A transformer sheds its heat through radiators without fans. Each rear radiator has 18 hollow panels, and two of these sheets, face to face, make one panel.

- A panel must shed about 245 W at 300 W per m² of outer surface.
- Oil enters at the top from a horizontal pipe of 88.9 mm diameter and leaves at the bottom by another, 800 mm below. Each pipe has a 12 mm wide slot for each panel, on the side that faces the other pipe.
- Fit closely round both pipes, so that the joints can be made oil tight.
- Panels stand 45 mm apart, and air must rise freely between them.
- Neighbouring radiators are 680 mm apart, centre to centre.
- Oil pressure reaches 0.55 bar plus the height of the oil, at up to 94 °C.
- Outdoors, -20 to +40 °C.
- 21,600 a year. New press tools are allowed from 10,000. Both halves of a panel should be the same piece.

At 300 W/m², 245 W need 0.82 m². Two faces of 520 x 790 mm give exactly that and leave 160 mm between radiators.

The sheet is 1 mm DC01, which is made for cold forming and seam welds well. The numbers justify a press tool. The pressing is symmetrical, so a second sheet turned over closes the panel.

Seven upright channels, 5 mm deep, spread the oil over the width. Lands of 10 mm separate them, and a flat 9 mm border takes the outer seam. The lands are welded together along their length too, or the pressure would spread the whole 502 mm between the side seams. In a pair the channels hold 10 mm of oil and leave 33 mm of air to the next panel. Three shallow beads stiffen each channel's face.

At top and bottom a cross channel 8 mm deep connects all seven. In a pair it is 16 mm wide inside, enough for the pipe's 12 mm slot. Four dimples in each reach down to the joint and are spot welded, so pressure can't spread these wider spaces.

An 88.9 mm round cut-out in each end fits the pipe for the weld.

CAD program (CadQuery, mm):

```python
"""Rear radiator sheet."""

from math import radians, tan
import cadquery as cq

DN80 = (88.9, 3.2)
HEADER_CENTRES = 800
PANEL_H = 790
PANEL_T = 1
PANEL_DEPTH = 5
PANEL_SEAM = 9
REAR_PANEL_W = 520
REAR_CHANNELS = 7
CHANNEL_LAND, PANEL_FLANK = 10, 60
BEADS, BEAD_PITCH, BEAD_W, BEAD_DEPTH = 3, 14, 7, 1
MANIFOLD_W, MANIFOLD_DEPTH, MANIFOLD_CORNER = 76, 8, 16
DIMPLE_PITCH, DIMPLE_D, SPOT_WELD_D = 90, 30, 6


def row(pitch, count):
    return [(k - (count - 1) / 2) * pitch for k in range(count)]


def corners(width, height):
    return [(x, y) for x in row(width, 2) for y in row(height, 2)]


def channel_section(foot, lift):
    """The (x, z) outline of an oil channel, with the beads that stiffen its face."""
    shoulder, top = foot - PANEL_DEPTH * tan(radians(PANEL_FLANK)), lift + PANEL_DEPTH
    beads = [p for x in row(BEAD_PITCH, BEADS) for p in ((x - BEAD_W / 2, top), (x, top - BEAD_DEPTH), (x + BEAD_W / 2, top))]
    return [(-foot, lift), (-shoulder, top), *beads, (shoulder, top), (foot, lift)]


def pressed_face(width, channels, lift):
    """The solid under one face of a radiator sheet, on a flat seam at z = lift: channels between two deeper manifolds with weld dimples."""
    manifold_y, pitch = (PANEL_H - MANIFOLD_W) / 2 - PANEL_SEAM, (width - 2 * PANEL_SEAM + CHANNEL_LAND) / channels
    dimples = [p for x in range(DIMPLE_PITCH, width // 2, DIMPLE_PITCH) for p in corners(2 * x, 2 * manifold_y)]

    form = cq.Workplane("XY", origin=(0, 0, -2)).box(width, PANEL_H, lift + 2, centered=(True, True, False))

    channel = (
        cq.Workplane("XZ", origin=(0, manifold_y, 0))
        .polyline(channel_section((pitch - CHANNEL_LAND) / 2, lift))
        .close()
        .extrude(2 * manifold_y)
    )
    for x in row(pitch, channels):
        form = form.union(channel.translate((x, 0, 0)))

    x, y = width / 2 - PANEL_SEAM, MANIFOLD_W / 2
    manifold = (
        cq.Workplane("XY", origin=(0, manifold_y, lift))
        .polyline([
            (-x, -y),
            (x, -y),
            (x, y - MANIFOLD_CORNER),
            (x - MANIFOLD_CORNER, y),
            (-x + MANIFOLD_CORNER, y),
            (-x, y - MANIFOLD_CORNER),
        ])
        .close()
        .extrude(MANIFOLD_DEPTH, taper=PANEL_FLANK)
    )
    form = form.union(manifold).union(manifold.rotate((0, 0, 0), (0, 0, 1), 180))

    dimple = cq.Solid.makeCone(SPOT_WELD_D / 2, DIMPLE_D / 2, MANIFOLD_DEPTH)
    return form.cut(
        cq.Workplane("XY", origin=(0, 0, lift)).pushPoints(dimples).eachpoint(lambda loc: dimple.moved(loc))
    )


width = REAR_PANEL_W
channels = REAR_CHANNELS

outer, inner = pressed_face(width, channels, PANEL_T), pressed_face(width, channels, 0)
headers = (
    cq.Workplane("XY", origin=(0, 0, -1))
    .pushPoints([(0, y) for y in row(HEADER_CENTRES, 2)])
    .circle(DN80[0] / 2)
    .extrude(2 * PANEL_DEPTH + 1)
)

result = outer.cut(inner).cut(headers)
```
